Where the upper and lower skins of a drone's port wing meet at the leading edge, only two 0.7 mm plastic rims touch. We need a backing for that seam, from the root rib's face 102 mm out from the centreline to a probe mount at 689 mm. Over that run the leading edge curves back by 25 mm. Eight millimetres behind it, the skins' insides lie about 8.4 mm above and 5 mm below the chord plane inboard, and 7.9 and 4.7 mm outboard. Two plywood ribs, at 200 and 490 mm, end 8 mm behind the leading edge and are glued to the piece. It meets grass on landing, through the skin. Forty a year.

Two thin rims butted edge to edge would split at the first knock. A solid filler gives each skin a strip about 7 mm wide to be glued down on, and holds both edges in line while the glue sets.

Rigid PET foam is light enough to fill the whole nose and is easily cut to a curve. The strip is routed from both sides of a sheet, as it is rounded in front and follows the sweep in plan.

It is 587 mm long and about 12 mm high at the back, and leaves 0.15 mm for glue under the skins. Its underside is flat, 4.2 mm below the chord plane, where the sheet's own face remains. At the rear edge the glue under it thickens to about 0.8 mm. The straight-cut back gives the ribs a face to butt on.

The part in CadQuery (millimetres):

```python
"""Inner nose strip left."""

import math
import cadquery as cq

GLUE = 0.05  # bond line
BOND = 0.15  # bond line round what is glued into a printed or laser-cut seat, or inside a formed skin
LEAD = [(0, 0), (250, 7), (500, 17), (750, 33), (900, 52), (1050, 76), (1200, 106), (1350, 144), (1430, 174), (1475, 208), (1497, 245), (1504, 268)]
TRAIL = 277
UPPER, LOWER = (0.145, 0.8, 1.5), (0.038, 0.3, 3.2)  # slope, share of the chord from which it is flat, fullness of the nose
ROOT, WALL = 98, 0.7
EDGE = 0.7  # half the trailing edge's thickness
ROOT_RIB = 4
WING_NOSE, NOSE_FLAT = 8, 4.2  # depth of the strip that both skins lap at the leading edge, and its sheet's face under the chord
PITOT_X = 695
PITOT_MOUNT = 12


def smooth(rows, t):
    """The values at t on smooth curves through the rows."""
    def slope(i, j):
        a, b, c = rows[max(i - 1, 0)], rows[i], rows[min(i + 1, len(rows) - 1)]
        if a is b or b is c:
            return (c[j] - a[j]) / (c[0] - a[0])
        h, g = b[0] - a[0], c[0] - b[0]
        return ((b[j] - a[j]) / h * g + (c[j] - b[j]) / g * h) / (h + g)

    k = min(max(sum(row[0] <= t for row in rows) - 1, 0), len(rows) - 2)
    a, b = rows[k], rows[k + 1]
    h = b[0] - a[0]
    u = (t - a[0]) / h
    return [(1 + 2 * u) * (1 - u) ** 2 * a[j] + u * (1 - u) ** 2 * h * slope(k, j)
            + u * u * (3 - 2 * u) * b[j] + u * u * (u - 1) * h * slope(k + 1, j) for j in range(1, len(a))]


def steps(a, b, count):
    return [a + (b - a) * k / count for k in range(count + 1)]


def chord_line(x):
    lead = smooth(LEAD, x)[0]
    return lead, TRAIL - lead


def skin_point(x, u, side, inset=0):
    """(x, y, z) at the share u of the chord, on the upper (1) or lower (-1) side."""
    def on(x, root_u):
        lead, chord = chord_line(x)
        slope, flat, power = UPPER if side > 0 else LOWER
        u = root_u ** 2
        return cq.Vector(lead + u * chord, (slope * chord * (1 - u) + EDGE) * math.sqrt(1 - max(1 - u / flat, 0) ** power))

    t = math.sqrt(u)
    along = (on(x, t + 0.002) - on(x, t - 0.002)).normalized() if u else cq.Vector(0, 1)
    out = cq.Vector(-along.y, along.x)
    flare = (on(x + 0.5, t) - on(x - 0.5, t)).dot(out)
    p = on(x, t) - out * (inset * math.hypot(1, flare))
    return cq.Vector(x, p.x, side * p.y)


def skin_line(x, side, inset=0, back=1):
    points = [skin_point(x, back * t * t, side, inset) for t in steps(0, 1, 14)]
    tangents = [cq.Vector(0, 0, points[1].z), (points[-1] * 3 - points[-2] * 4 + points[-3]) / 2]
    return cq.Edge.makeSpline(points, tangents, parameters=list(range(len(points))), scale=False)


def aerofoil(x, inset=0, back=1):
    """The section at x, as far aft as the share back of the chord."""
    upper, lower = skin_line(x, 1, inset, back), skin_line(x, -1, inset, back)
    return cq.Wire.assembleEdges([upper, cq.Edge.makeLine(upper.endPoint(), lower.endPoint()), lower])


def panel_body(xs, inset=0, back=1):
    return cq.Workplane(obj=cq.Solid.makeLoft([aerofoil(x, inset, back) for x in xs]))


def nose_line(first, last):
    """(x, y) along the back of a nose strip."""
    return [(x, chord_line(x)[0] + WING_NOSE) for x in steps(first, last, round((last - first) / 10))]


def nose_strip(first, last):
    """It fills the leading edge: both skins are glued down on it, and it holds their edges in line"""
    body = panel_body([x for x, _ in nose_line(first, last)], WALL + BOND, 0.9)
    back = nose_line(first - 2, last + 2)
    outline = (
        cq.Workplane("XY", origin=(0, 0, -NOSE_FLAT))
        .spline(back, parameters=list(range(len(back))), scale=False)
        .lineTo(last + 2, -5)
        .lineTo(first - 2, -5)
        .close()
        .extrude(20)
    )
    return body.intersect(outline)


INNER_NOSE = (ROOT + ROOT_RIB + GLUE, PITOT_X - PITOT_MOUNT / 2 - GLUE)

result = nose_strip(*INNER_NOSE)
```
